- Upper half of a two-strip sprung link that swings a toy's arm. A crank moves the outer strip up and down 4 mm each way; this inner strip follows through a spring and stays behind when a child holds the arm.
- Datum: centre of the arm lever's nose at mid stroke, distances downward.
- Nose: 4.6 mm round, 4 mm thick, on a 16 mm lever that swings up to 20.5° from level.
- Spring: 6 mm across, 21 mm long as fitted, centred at 43 mm, 6.6 to 13.4 N.
- The outer strip slides flat on this one and ends at 29 mm. Its two fingers, 1.6 wide and 3 long, reach 7 mm in, one beyond each end of the spring. They travel up to 10 mm relative to this part.
- Channel: 9.5 mm wide, from 28 to 80.5 mm. A rib backs the strip at 21.5 mm. Behind the sliding face there is 8.4 mm of room at a second rib, at 43.5 mm, and 2.6 mm over the gear cover, from 61.5 mm down.
- 120,000 a year.

This part slides for its whole life and is made by the hundred thousand, so it is moulded in acetal. The strip is 9 × 2.4 mm, which leaves 0.25 mm a side in the channel.

The spring lies in a trough on the strip's back, 6.2 mm wide and 6.3 mm deep, so it sits wholly below the sliding face and cannot buckle. The trough's 2 mm end walls take its thrust. A 2 mm slot, 47 mm long, lets the fingers reach the spring's ends and travel 10 mm past them. The strip still has 7 × 2.4 mm beside the slot: under 1 MPa of direct stress at 13.4 N.

The fork at the head is 4.8 mm high for the 4.6 mm nose and open at one side, with a flared mouth, so the lever slips in sideways. Its upper prong stands 3 mm out. The nose moves 1 mm outward at 20.5°, so the prong still reaches 2 mm past its middle. A short rib below the fork stiffens the neck.

CAD program (CadQuery, mm):

```python
"""Arm link. The inner strip, with the spring's trough on its back and a fork for the arm's lever at its head.

Drawn with y up from the crank's axle, 110.5 mm below the nose's centre at mid stroke, and z outward from the sliding face."""

import math
import cadquery as cq

DRAFT = 1.0  # degrees, where a bar is given no draft of its own
WHEEL_D = 30
AXLE_Z = WHEEL_D / 2
LOOSE = 0.2
LINK_T = 2.4
LINK_W = 9
ARM_LINK_FOOT, LINK_GIVE, FORK_OUT, FORK_PRONG = 36, 10, 1.8, 1.8
PRONG_OUT = 3
LINK_SPRING_Z, LINK_SPRING_L, LINK_SPRING_D, LINK_SPRING_SUNK = 72, 21, 6, 3.15
TROUGH_DEEP, TROUGH_END, FINGER_W, FINGER_L, FINGER_H = 8.2, 2, 1.6, 3, 7
CRANK_LINK_TOP = LINK_SPRING_Z + LINK_SPRING_L + FINGER_L
SHOULDER = (60, 125.5)
NOSE_D = 4.6


def bar(w, h, z0, z1, draft=DRAFT):
    """A rib along z that is w x h at z0 and widens by draft toward z1."""
    more = 2 * abs(z1 - z0) * math.tan(math.radians(draft))
    return (
        cq.Workplane("XY", origin=(0, 0, z0))
        .rect(w, h)
        .workplane(offset=z1 - z0)
        .rect(w + more, h + more)
        .loft(ruled=True)
    )


middle = (0, LINK_SPRING_Z + LINK_SPRING_L / 2 - AXLE_Z, 0)


def link_pocket():
    """The spring's bed, which holds it on three sides and at both ends, and the slot in which the fingers run."""
    slot = LINK_SPRING_L + 2 * (FINGER_L + LINK_GIVE)
    bed = bar(LINK_SPRING_D + LOOSE, LINK_SPRING_L - 0.06, -2 * LINK_SPRING_SUNK, 0.1, 0.5)
    return bed.union(bar(FINGER_W + 2 * LOOSE, slot, -FINGER_H - LOOSE, 0.1, 0.5)).translate(middle)


fork, top = NOSE_D + LOOSE, SHOULDER[1] - AXLE_Z
tail = SHOULDER[1] - CRANK_LINK_TOP - LINK_GIVE - 1
head = (
    cq.Sketch()
    .push([(-1, top)])
    .rect(LINK_W, fork + 2 * FORK_PRONG)
    .reset()
    .vertices("<X")
    .fillet(2.5)
    .reset()
    .push([(0, top - tail / 2)])
    .rect(2, tail)
    .reset()
    .clean()
)

# the upper prong
prong = (
    cq.Workplane("XY")
    .placeSketch(head)
    .extrude(PRONG_OUT)
    .intersect(
        cq.Workplane("XY", origin=(0, top + fork / 2, 0))
        .box(2 * LINK_W, LINK_W, PRONG_OUT, centered=(True, False, False))
    )
)

strip = (
    cq.Workplane("XY", origin=(0, ARM_LINK_FOOT - AXLE_Z, -LINK_T))
    .box(LINK_W, SHOULDER[1] - fork / 2 - 1 - ARM_LINK_FOOT, LINK_T, centered=(True, False, False))
    .edges("|Z")
    .fillet(1.5)
)

trough = bar(LINK_W, LINK_SPRING_L + 2 * TROUGH_END, -LINK_T, -TROUGH_DEEP, -0.6).translate(middle)

half = [(-2.7, fork / 2), (LINK_W / 2 - 1.6, fork / 2), (LINK_W / 2 - 0.7, fork / 2 + 0.9)]
mouth = (
    cq.Workplane("XY", origin=(0, top, 0))
    .polyline(half[::-1] + [(x, -y) for x, y in half])
    .close()
    .extrude(PRONG_OUT, both=True)
)

link = (
    cq.Workplane("XY")
    .placeSketch(head)
    .extrude(FORK_OUT)
    .union(prong)
    .union(cq.Workplane("XY").placeSketch(head).extrude(-LINK_T))
    .union(strip)
    .union(trough)
    .cut(mouth)
    .cut(link_pocket())
)

result = link
```
